Two posts of a desktop rack, 499 mm over their outer sides, are joined across the front by this bar, which alone sets their spacing: equipment holes 465.1 mm apart must stay within ±1.6 mm up to 219 mm above the posts' lower ends. From those ends, each post has M5 threads 232.55 mm from the middle at 9.4 and 41.15 mm up, and an inner edge 24.25 mm from its outer side, with 0.07 mm of coat; the first equipment panel starts at 47.5 mm, the desk lies 12 mm below, and the base's soles begin 11 mm behind the posts' front. The bar carries no equipment weight, only sideways pushes, and the customer fits it indoors with a screwdriver, 3,000 times a year. It also earths the left post, as the earth lead is on the right one: under each screw's head, a toothed washer 10 mm across must bite bare steel on the bar's front.

Screws in clearance holes can't set a spacing well enough alone, so the bar's top flange does it. It fits between the posts' inner edges: 450.2 mm long bare, 450.4 mm coated. The screw holes are 5.3 mm. Their 0.15 mm of play, over the 37 mm from flange to lower screw, grows to 0.7 mm at the top equipment hole, or ±1.4 mm for both posts. This holds only if the customer presses both posts against the flange's ends while tightening the screws, and the instructions must say so. The flange can't stop a post moving outward: left loose, the play at both screws, 31.75 mm apart, allows 1.8 mm per post at the top hole, or 3.7 mm in all, which is too much.

The bar is 1.5 mm S235, turret punched with both hole pairs in one clamping, folded twice and powder coated. Round the four screw holes, its front must be masked to leave bare lands 11 mm across, which the program doesn't show; coat there could leave the left post unearthed. Its face is 498 mm long, just inside the posts' outer sides, and its top edge stops 0.5 mm below the first panel. The bottom flange, 482 mm long, passes under the posts' ends, so the bar drops 6 mm below them. Both flanges make the bar 10 mm deep and stiffen it, yet end ahead of the soles. Slots 1.5 mm wide relieve the bends' ends, and the face has 4 mm corners.

The part in CadQuery (millimetres):

```python
"""Crossbar. Origin: the middle of the edge where front face and underside meet."""

import cadquery as cq

T = 1.5  # sheet gauge
BEND_R = 1.5
BEND = BEND_R + T  # outside radius
CORNER_R = 4
LIP_CORNER_R = 2  # free corners of the narrow flanges
RELIEF_W = 1.5  # slot where a flange ends
RELIEF_DEPTH = 4  # from the flange's outer face
COAT = 0.07  # powder, on each face
U = 44.45
U_HOLES = (6.35, 22.225, 38.1)
COLUMNS = 465.1
POSTS_W = 499  # over both webs
PAD_W = 24.25  # the front flange behind the crossbar, whose top flange butts against it
FIRST_U = 47.5
FRONT_SCREW_HS = (FIRST_U - U + U_HOLES[0], FIRST_U - U + U_HOLES[2])
BAR_L = 498
BAR_H = 53
BAR_FLANGE = 10
TOP_FLANGE_L = POSTS_W - 2 * PAD_W - 4 * COAT  # coated, it is the spacer between the posts
BOTTOM_FLANGE_L = 482
EAR_RISE = 1  # the ends stop so far above the underside
BAR_GAP = 0.5  # under the first unit
BAR_DROP = BAR_H + BAR_GAP - FIRST_U  # below the post's end
BAR_HOLE_D = 5.3  # ISO 273 fine, to keep the posts upright
BAR_HOLES = [(side * COLUMNS / 2, BAR_DROP + h) for side in (-1, 1) for h in FRONT_SCREW_HS]


def folded(length):
    """Bottom flange with its bend, centred on the bar."""
    return (
        cq.Workplane("YZ")
        .moveTo(0, RELIEF_DEPTH)
        .lineTo(0, BEND)
        .tangentArcPoint((BEND, 0), relative=False)
        .lineTo(BAR_FLANGE, 0)
        .lineTo(BAR_FLANGE, T)
        .lineTo(BEND, T)
        .tangentArcPoint((T, BEND), relative=False)
        .lineTo(T, RELIEF_DEPTH)
        .close()
        .extrude(length / 2, both=True)
    )


bottom = folded(BOTTOM_FLANGE_L)
top = folded(TOP_FLANGE_L).mirror("XY", (0, 0, BAR_H / 2))

# face, notched and relieved for the two flanges
bar = (
    cq.Workplane("XZ", origin=(0, 0, (BAR_H + EAR_RISE) / 2))
    .rect(BAR_L, BAR_H - EAR_RISE)
    .extrude(-T)
    .edges("|Y")
    .fillet(CORNER_R)
)
for length, height in ((BOTTOM_FLANGE_L, 0), (TOP_FLANGE_L, BAR_H)):
    notch = cq.Workplane("XZ", origin=(0, 0, height)).rect(length, 2 * BEND).extrude(-T)
    reliefs = (
        cq.Workplane("XZ", origin=(0, 0, height))
        .rarray(length + RELIEF_W, 1, 2, 1)
        .slot2D(2 * RELIEF_DEPTH, RELIEF_W, 90)
        .extrude(-T)
    )
    bar = bar.cut(notch).cut(reliefs)
holes = cq.Workplane("XZ").pushPoints(BAR_HOLES).circle(BAR_HOLE_D / 2).extrude(-T)
bar = bar.cut(holes)

bar = bar.union(bottom).union(top)
bar = bar.edges("|Z").edges(">Y").fillet(LIP_CORNER_R)

result = bar
```
